Design the shaft of a 1104-size outrunner that drives a small propeller directly. Zero is the motor base's mounting face; heights run toward the propeller.
- Two ball bearings, 1.5 mm bore and 2.5 mm over the inner ring, at 0 to 2 and 5.3 to 7.3 mm.
- Rotor bell: 2.0 H7 bore from 7.5 to 10.1 mm, to be held without play.
- Propeller hub: grips a round 1.5 mm shaft from 10.1 to 15.6 mm, at any angle.
- Behind the base lies a 2 mm plate with a 4 mm hole, the only room for whatever keeps the rotor from sliding out.

Thrust is 1.7 N toward the base, torque 14 mN·m, speed up to 91,000 rpm. The craft flies in dusty places and hits things. We need 80,000 a year.

Thrust toward the base needs a shoulder, and the bell needs a larger seat than the bearings; one step does both. From 7.3 to 10.1 mm the shaft is 2.02 mm thick, a press fit in the bell. The step's end face bears on the bearing's inner ring, well inside its 2.5 mm edge.

Either side of the step the shaft is 1.5 mm. At 14 mN·m the shear stress there is 16 x 14/(π x 1.5³) = 21 MPa, so torque is no concern.

Heading it from wire would save only some 0.4 g of steel a shaft, and would round the shoulder and the groove's walls, which must be square for the bearing and the clip. So at 80,000 a year I turn it from 2.5 mm bar on a sliding-head lathe. Stainless 420 can then be hardened for wear and ground to size.

No grinding wheel leaves a sharp corner where the journal meets the step, at 7.3 mm: the bearing would ride on the wheel's radius instead of the step's face. So the journal has an undercut there, 0.2 mm wide and 1.4 mm across, in which the wheel stops short of the turned face. The bearing keeps 1.8 mm of its 2 mm seat. The motor's torque goes from bell to propeller and misses the undercut, but a blow on the propeller bends the shaft just there, where it has (1.4/1.5)³ = 81% of the plain journal's strength.

The groove, 1.2 mm across and 0.35 wide, takes an E-clip over a 0.2 mm washer, with about 0.15 mm of end play. Whether the clip stays on at 91,000 rpm has to be tested. The tail ends 1.3 mm behind the base, inside the plate's hole. Both ends have 0.15 mm chamfers.

The part in OpenSCAD (millimetres):

```openscad
// Motor shaft.

$fn = 96;

TUBE_TOP = 7.3;
SHAFT_D = 1.5;
RING_Z = 2.6;
RING_H = 6.0;
BELL_T = 1.0;
NOSE_H = 0.5;
LEAD_IN = 0.15;
BELL_BORE = 2.0;
SHAFT_FIT = 0.02;  // an H7/s6 press fit, with the shaft drawn at its upper limit
WASHER_T = 0.2;
END_PLAY = 0.15;
CLIP_T = 0.3;
GROOVE_D = 1.2;
GROOVE_W = 0.35;
GROOVE_LAND = 0.65;
UNDERCUT_D = 1.4;  // room for the grinding wheel's edge, so that the bearing meets the step's face
UNDERCUT_W = 0.2;
GROOVE_Z = -WASHER_T - END_PLAY - CLIP_T;
SHAFT_TAIL = GROOVE_LAND - GROOVE_Z;
BELL_Z = RING_Z + RING_H;
HUB_Z = BELL_Z + BELL_T + NOSE_H;
HUB_H = 5.5;
SHAFT_END = HUB_Z + HUB_H;

// The half section (radius, height) of a round piece, revolved about z.
module turned(profile) {
    rotate_extrude() polygon(profile);
}

// The bearings' journal, the bell's seat and the propeller's seat.
module shaft() {
    r = SHAFT_D / 2;
    seat_r = (BELL_BORE + SHAFT_FIT) / 2;

    turned([
        [0, -SHAFT_TAIL],
        [r - LEAD_IN, -SHAFT_TAIL],
        [r, -SHAFT_TAIL + LEAD_IN],
        // clip groove
        [r, GROOVE_Z],
        [GROOVE_D / 2, GROOVE_Z],
        [GROOVE_D / 2, GROOVE_Z + GROOVE_W],
        [r, GROOVE_Z + GROOVE_W],
        // undercut below the step
        [r, TUBE_TOP - UNDERCUT_W],
        [UNDERCUT_D / 2, TUBE_TOP - UNDERCUT_W],
        [UNDERCUT_D / 2, TUBE_TOP],
        // bell's seat
        [seat_r, TUBE_TOP],
        [seat_r, HUB_Z],
        // propeller's seat
        [r, HUB_Z],
        [r, SHAFT_END - LEAD_IN],
        [r - LEAD_IN, SHAFT_END],
        [0, SHAFT_END]
    ]);
}

shaft();
```
